This flat plate ties neighbouring parts of a classroom robot together. All of them lie in one plane under it and are held by M3 screws from above, at (x, y) in mm:

- -7.7, -4.2
- 0.4, -4.2
- 8.7, -4.2
- 8.7, 2.5
- -7.7, 5.4

Beyond the last of these screws, toward +x, another part stands in the way: keep clear of x > -3 where y > 7. A servo may lift the plate at one end screw with 98 N while the far end is held. Indoor use, often refitted. Yearly need: 3,000.

Four of the five holes fit a plain rectangle, 23.4 x 14.2 mm. Only the hole at y = 5.4 needs more, so the outline steps out to y = 9.2 there, ends at x = -3.6, and clears the neighbour.

The plate is 4.3 mm of 6061-T6, milled and anodised. The worst section runs through the two holes at x = 8.7, when that end is held and 98 N lifts the other. With holes of 3.4 mm (see below), it has 7.4 mm of metal left and sees 98 x 16.4 / (7.4 x 4.3^2 / 6) = 70 MPa.

A shallow scoop, 1.6 mm deep, is milled into the top behind the middle hole. Its floor rises at 14 degrees and runs out at x = 5.1, or 5.4 with its edge broken by 0.3 mm. The head of the screw at 8.7, 2.5 is up to 6 mm wide. It reaches back to x = 5.5 at most, with the 0.2 mm that the screw can shift in a 3.4 mm hole, so that screw has the full thickness under it. At 11 degrees the floor would run out only at x = 6.8, and the head would lack part of its seat. All holes are 3.4 mm with a 3.8 mm countersink. Holes of 3 mm would be the M3 screws' own size and leave them no clearance. The upper edges of the outline are broken by 0.3 mm for the hands. The cutter leaves the scoop's edges sharp, also where it runs out through the side at y = 6. They are broken by 0.3 mm too, with a hand deburring tool before the plate is anodised; the model doesn't show this.

The model, in CadQuery:

```python
"""Step plate."""

import cadquery as cq

EDGE = 0.3
PLATE, SCOOP_AT, SCOOP_DEEP, SCOOP_SLOPE, SCOOP_R = 4.3, (-1.6, 1.4), 1.6, 14, 2  # the scoop runs out short of the screw's head at 8.7, 2.5
PLATE_HOLES, PLATE_HOLE, PLATE_SINK = [(-7.7, -4.2), (0.4, -4.2), (8.7, -4.2), (8.7, 2.5), (-7.7, 5.4)], 3.4, 3.8

plate = (
    cq.Workplane("XY")
    .moveTo(-11 + 2.5, -8.2)
    .lineTo(12.4 - 2.5, -8.2)
    .tangentArcPoint((2.5, 2.5))
    .lineTo(12.4, 6 - 2.5)
    .tangentArcPoint((-2.5, 2.5))
    .lineTo(-3.6 + 1.6, 6)
    .tangentArcPoint((-1.6, 1.6))
    .tangentArcPoint((-1.6, 1.6))
    .lineTo(-11 + 3, 9.2)
    .tangentArcPoint((-3, -3))
    .lineTo(-11, -8.2 + 2.5)
    .tangentArcPoint((2.5, -2.5))
    .close()
    .extrude(PLATE)
    .faces(">Z")
    .edges()
    .chamfer(EDGE)
)

# its edges, sharp here, are broken by 0.3 by hand
scoop = (
    cq.Workplane("XY")
    .box(20, 20, 10, centered=False)
    .edges()
    .fillet(SCOOP_R)
    .translate((-SCOOP_R, -SCOOP_R, -SCOOP_R))
    .rotate((0, 0, 0), (0, 1, 0), -SCOOP_SLOPE)
    .translate((*SCOOP_AT, PLATE - SCOOP_DEEP + SCOOP_R))
)

result = (
    plate.cut(scoop)
    .copyWorkplane(cq.Workplane("XY", origin=(0, 0, PLATE)))
    .pushPoints(PLATE_HOLES)
    .cskHole(PLATE_HOLE, PLATE_SINK, 90)  # they pass M3 screws
)
```
